Driven stub axle for one wheel of a 35 kg outdoor robot. Datum: the outer bearing's outboard face; inboard is positive.
- Two 6005 bearings (25 × 47 × 12) at 0 to 12 and 60 to 72, with a spacer between their inner rings (32 mm over the shoulder). Both go on from the wheel end.
- A seal sleeve, 20 bore, from 0 to −16; then the wheel hub, 20 bore with a 6 × 6 × 22 key, to −45.
- An M16 lock nut on a 3 mm washer clamps all of these at 100 N m. A cap leaves room to −71.
- Inboard, a reducer cup's boss sits at 82.6 on a 0.1 mm friction shim: 11 bore, 3.6 thick, six M3 on 19.
- Loads: 34 N m, and a 1,000 N wheel shock at −44.5.
- 200 a year.

The nut sets the strength. At 100 N m it pulls with about 100 / (0.2 × 0.016) = 31 kN, which is 235 MPa in the 13 mm thread relief. Heat-treated 42CrMo4 takes that with room to spare. The wheel shock adds 1,000 × 45.5 / 785 = 58 MPa where the 20 mm seat meets the bearing journal.

A 31 mm head, just under the inner ring's 32 mm shoulder, is the stop for the whole clamped stack. Its other face carries the reducer cup: a 10.98 mm pilot, 3.1 mm long, centres the boss, and six M3 threads 8 mm deep hold it.

The axle is turned from bar, then both journals and the hub seat are ground. Between the journals the diameter drops to 24.4 mm, so the inner bearing slides freely from one seat to the other. The keyway is 3.5 mm deep and lies wholly inside the hub.

The part in CadQuery (millimetres):

```python
"""Axle."""

from math import dist

import cadquery as cq

PITCH = {3: 0.5, 4: 0.7, 5: 0.8, 6: 1, 8: 1.25, 16: 2}
LEAD = 0.5  # lead-in chamfer
SLIP = 0.03  # play of a spigot, off the shaft
WHEEL_BEARING, BEARING_SPAN = (25, 47, 12, 32, 39), 60  # 6005: bore, outside, width, inner ring's and outer ring's shoulder
JOURNAL_D = WHEEL_BEARING[0] + 0.01
OUTER_JOURNAL_D = WHEEL_BEARING[0] + 0.005
BEARINGS_END = BEARING_SPAN + WHEEL_BEARING[2]
SPLINE_Z = 104
CUP_L = 21.4
CUP_BORE = 11
CUP_PCD = 19
CUP_N = 6
CUP_Z = SPLINE_Z - CUP_L
FRICTION_SHIM_T = 0.1
HEAD_Z = CUP_Z - FRICTION_SHIM_T  # with the shim, six M3 hold 140 N m by friction
M3_TAP = 8
HEAD_D, PILOT_L, HUB_Z, JOURNAL_Z = 31, 3, -16, 1
SEAT_D, SEAT_L, THREAD_D, THREAD_L, RELIEF = 20, 26, 16, 28, (13, 4)
KEY = (6, 22)
KEY_DEPTH = 3.5
KEY_Z = HUB_Z - SEAT_L / 2


def toward(a, b, length):
    return tuple(p + (q - p) * length / dist(a, b) for p, q in zip(a, b))


def chamfered(corners):
    """A closed turned outline as (radius, z), from corners (diameter, z) or (diameter, z, chamfer)."""
    points, out = [(c[0] / 2, c[1]) for c in corners], []
    for k, corner in enumerate(corners):
        near = (points[k - 1], points[(k + 1) % len(points)])
        out += [toward(points[k], p, corner[2]) for p in near] if len(corner) > 2 else [points[k]]
    return out


def turned(corners):
    return cq.Workplane("XZ").polyline(chamfered(corners)).close().revolve(360, (0, 0), (0, 1))


def ring(outside, inside, low, high):
    return turned([(inside, low), (outside, low), (outside, high), (inside, high)])


def drill_depth(size, thread):
    """A blind hole is drilled four pitches deeper than its thread."""
    return thread + 4 * PITCH[size]


def tapped(size, thread):
    """The room of a blind tapped hole that opens at z = 0, with its drill's point."""
    core, deep = size - PITCH[size], drill_depth(size, thread)
    return turned([(0, 0), (size, 0), (size, -thread), (core, -thread), (core, -deep), (0, -deep - 0.18 * core)])


THREAD_Z = HUB_Z - SEAT_L
AXLE = [(0, THREAD_Z - THREAD_L), (THREAD_D, THREAD_Z - THREAD_L, 1.5), (THREAD_D, THREAD_Z), (SEAT_D - SLIP, THREAD_Z, LEAD), (SEAT_D - SLIP, JOURNAL_Z),
        (OUTER_JOURNAL_D, JOURNAL_Z, LEAD), (OUTER_JOURNAL_D, BEARING_SPAN / 2), (JOURNAL_D, BEARING_SPAN / 2), (JOURNAL_D, BEARINGS_END), (HEAD_D, BEARINGS_END),
        (HEAD_D, HEAD_Z, LEAD), (CUP_BORE - 0.02, HEAD_Z), (CUP_BORE - 0.02, CUP_Z + PILOT_L, LEAD), (0, CUP_Z + PILOT_L)]
THREAD_RELIEF, WHEEL_RELIEF = (RELIEF[0], THREAD_Z - RELIEF[1], THREAD_Z), (WHEEL_BEARING[0] - 0.6, BEARINGS_END - 2, BEARINGS_END)
SPAN_RELIEF = (WHEEL_RELIEF[0], WHEEL_BEARING[2] + 2, BEARING_SPAN - 2)  # the inner bearing slides freely from one seat to the other

axle = turned(AXLE)
for groove in (THREAD_RELIEF, SPAN_RELIEF, WHEEL_RELIEF):
    axle = axle.cut(ring(HEAD_D, *groove))

keyway = cq.Workplane("YZ", origin=(SEAT_D / 2, 0, KEY_Z)).slot2D(KEY[1], KEY[0], 90).extrude(-KEY_DEPTH)
axle = axle.cut(keyway)

room = tapped(3, M3_TAP).val()
holes = (
    cq.Workplane("XY", origin=(0, 0, HEAD_Z))
    .polarArray(CUP_PCD / 2, 0, 360, CUP_N)
    .eachpoint(lambda loc: room.moved(loc))
)
result = axle.cut(holes)
```
